Our propeller flaps like a seesaw on a pin, and this part joins that pin to the motor. It turns at up to 4,000 rpm, passes 150 N of lift and up to 8 N m, and works outdoors. 400 a year.

Origin: centre of the motor bell's top face, Z up. The bell has four M3 threads at (±13, ±9.3), a shaft head 16 mm across and 3 high in the middle, and air vents that begin at 26 mm radius; leave those open.

The pin is a 5 mm shoulder screw with a 40 mm shoulder, along Y at z = 28. On it swings the rocker, 28 mm wide over its bushes, with a flat underside 7 mm below the pin. It must swing 7° each way and then meet a solid stop. Two soft bumpers, 14 mm across and 17.5 tall, stand under it at x = ±18 and are squeezed 0.5 mm when it is level.

Two ears on a disc give the pin its support on both sides of the rocker. I mill the whole yoke from one piece of 6061-T6, so there is no joint between ear and disc to work loose.

The disc is 52 mm across, just up to the vents, and 5 mm thick. Underneath, a 16.04 mm recess centres it on the shaft head, so the M3 screws clamp and need not locate. The ears stand 28.2 mm apart and are 5.9 thick and 19 wide. Peak torque loads each with 8/0.034 = 235 N sideways, along its wide direction.

Between the ears the metal rises to a saddle at z = 19.8. Its edges lie 9.5 mm from the middle, and at that height the rocker's underside touches them at exactly 7°. When level it clears the saddle by 1.2 mm.

The bumpers need a floor at z = 4, so each stands in a recess 1 mm deep, which also centres it. Glue must hold it there: at 7° the rocker lifts 1.7 mm clear of one bumper, and the spin could then tip it out.

CAD program (FreeCAD, mm):

```python
"""Hub yoke."""

import math
import FreeCAD as App
import Part
from FreeCAD import Vector

CLEAR = {3: 3.4, 4: 4.5, 5: 5.5, 6: 6.6}
LEAD_IN = 0.5


def corners(x, y):
    return [(x, y), (-x, y), (-x, -y), (x, -y)]


SLIP = 0.02
BOND = 0.04  # play of a bonded or piloted seat
SHAFT_HEAD = 16
SHAFT_HEAD_H = 3
HUB_SCREWS = corners(13, 9.3)
YOKE_D, YOKE_T, YOKE_EAR_R, YOKE_EAR_ROUND, YOKE_W, FLAP_Z = 52, 5, 9.5, 6, 40, 28
FLAP = 7  # each way; 15 m/s of airspeed asks 4.5, and the bumpers bear 5 N m before the rocker meets the saddle
FLAP_PIN = 5
ROCKER_W = 26
ROCKER_T = 5
YOKE_GAP = ROCKER_W + 2.2
BUMPER_X = 18
BUMPER_D = 14
BUMPER_SEAT = 1
EYE_T = 8
WASHER_T = 0.5
ROCKER_HALF = (ROCKER_T + EYE_T + 2 * WASHER_T) / 2
SADDLE_Z = FLAP_Z - ROCKER_HALF / math.cos(math.radians(FLAP)) - YOKE_EAR_R * math.tan(math.radians(FLAP))


def bore(d, depth, point):
    """A flat-bottomed hole down from the point."""
    return Part.makeCylinder(d / 2, depth, point, Vector(0, 0, -1))


yoke = Part.makeCylinder(YOKE_D / 2, YOKE_T)
yoke = yoke.cut([bore(CLEAR[3], YOKE_T + 2, Vector(x, y, YOKE_T + 1)) for x, y in HUB_SCREWS])

ear_top = FLAP_Z + YOKE_EAR_R
ear = Part.makeBox(2 * YOKE_EAR_R, YOKE_W, ear_top, Vector(-YOKE_EAR_R, -YOKE_W / 2, 0))
ear = ear.makeFillet(YOKE_EAR_ROUND, [
    e for e in ear.Edges
    if e.CenterOfMass.z > ear_top - 0.01 and abs(e.CenterOfMass.x) > YOKE_EAR_R - 0.01
])
ear = ear.cut(Part.makeCylinder((FLAP_PIN + SLIP) / 2, YOKE_W + 2,
                                Vector(0, -YOKE_W / 2 - 1, FLAP_Z), Vector(0, 1, 0)))
yoke = yoke.fuse(ear).removeSplitter()

yoke = yoke.cut(Part.makeBox(YOKE_D, YOKE_GAP, YOKE_D, Vector(-YOKE_D / 2, -YOKE_GAP / 2, SADDLE_Z)))
for x in (BUMPER_X, -BUMPER_X):
    yoke = yoke.cut(bore(BUMPER_D, BUMPER_SEAT, Vector(x, 0, YOKE_T)))
yoke = yoke.cut(Part.makeCylinder((SHAFT_HEAD + BOND) / 2, SHAFT_HEAD_H + LEAD_IN))

result = yoke.removeSplitter()
Part.show(result)
```
